Two of these sit end to end on a servo motor's shaft and carry its magnets. One part must serve both places.

- Shaft seat: 14.015 mm, js5. A key 3 mm wide reaches 8.2 mm from the axis and lies half in each core.
- Each carries eight arc magnets, 13.5 mm long, with an inner radius of 10.55 mm and an outer one of 13 mm. Neighbouring magnets leave a parallel gap of 1.6 mm. They are bonded on, and must be evenly spaced.
- Measured from the key, the two rows of magnets must stand 7.5 degrees apart.
- Each core passes up to 0.96 Nm, reversing, at up to 5000 rpm and about 100 °C. It also closes the magnets' flux, which is nearly steady here.
- Needed: 40,000 a year.

The flux hardly changes in this part, so it needs no thin sheets, and a solid core pressed from steel powder will do. Pressing also forms the ribs and the keyway at no extra cost.

The body is 21 mm across and 13.5 mm long. Eight ribs, 1.5 mm wide and 1.2 mm high, space the magnets with 0.05 mm for adhesive on each side. The pole pattern is turned 3.75 degrees from the keyway. Turned over, the second core has its poles 3.75 degrees to the other side, which makes the 7.5 degrees from one tool.

The bore is ground to 14 H5, so the fit is 0.003 to 0.019 mm tight. The keyway clears the key's top by 0.2 mm and leaves 2.1 mm of wall. Its corners have a radius of 0.15 mm because the press fit stretches them. Both ends of the bore are chamfered, as either may go on first.

The model, in CadQuery:

```python
"""Rotor core."""

import cadquery as cq

SHEET = 0.5
SHEETS = 54
CORE_L = SHEET * SHEETS
POLES = 8
ROTOR_D = 26
MAGNET_T = 2.5
RIB_W = 1.5
RIB_H = 1.2
ROTOR_CORE_D, ROTOR_BORE, ROW_L, SKEW = ROTOR_D - 2 * MAGNET_T, 14, CORE_L / 2, 7.5
CORE_KEY = 3
CORE_KEYWAY = 1.8
KEYWAY_R = 0.15  # in the corners of the keyway, which the press fit stretches


def lead_in(bore):
    """The chamfer of a bore that opens at z = 0."""
    return (
        cq.Workplane("XZ")
        .polyline([(0, 0), (bore / 2 + 0.5, 0), (bore / 2, 0.5), (0, 0.5)])
        .close()
        .revolve(360, (0, 0), (0, 1))
    )


def rotor_core(bore=ROTOR_BORE):
    """The poles lie half the skew off the keyway, so that the second core, turned over, has them on the other side."""
    rib = cq.Workplane("XY").rect(2 * RIB_H, RIB_W).extrude(ROW_L).edges("|Z").fillet(0.3)
    ribs = (  # ribs space the magnets
        cq.Workplane("XY")
        .polarArray(ROTOR_CORE_D / 2, 180 / POLES + SKEW / 2, 360, POLES)
        .eachpoint(lambda loc: rib.val().moved(loc), True)
    )
    keyway_l = ROTOR_BORE / 2 + CORE_KEY - CORE_KEYWAY + 0.2
    keyway = (
        cq.Workplane("XY")
        .center(keyway_l / 2, 0)
        .rect(keyway_l, CORE_KEY + 0.04)
        .extrude(ROW_L)
        .edges("|Z")
        .fillet(KEYWAY_R)
    )
    return (
        cq.Workplane("XY")
        .circle(ROTOR_CORE_D / 2)
        .circle(bore / 2)
        .extrude(ROW_L)
        .union(ribs)
        .cut(keyway)
    )


result = (
    rotor_core(ROTOR_BORE)
    .cut(lead_in(ROTOR_BORE))
    .cut(lead_in(ROTOR_BORE).mirror("XY").translate((0, 0, ROW_L)))
)
```
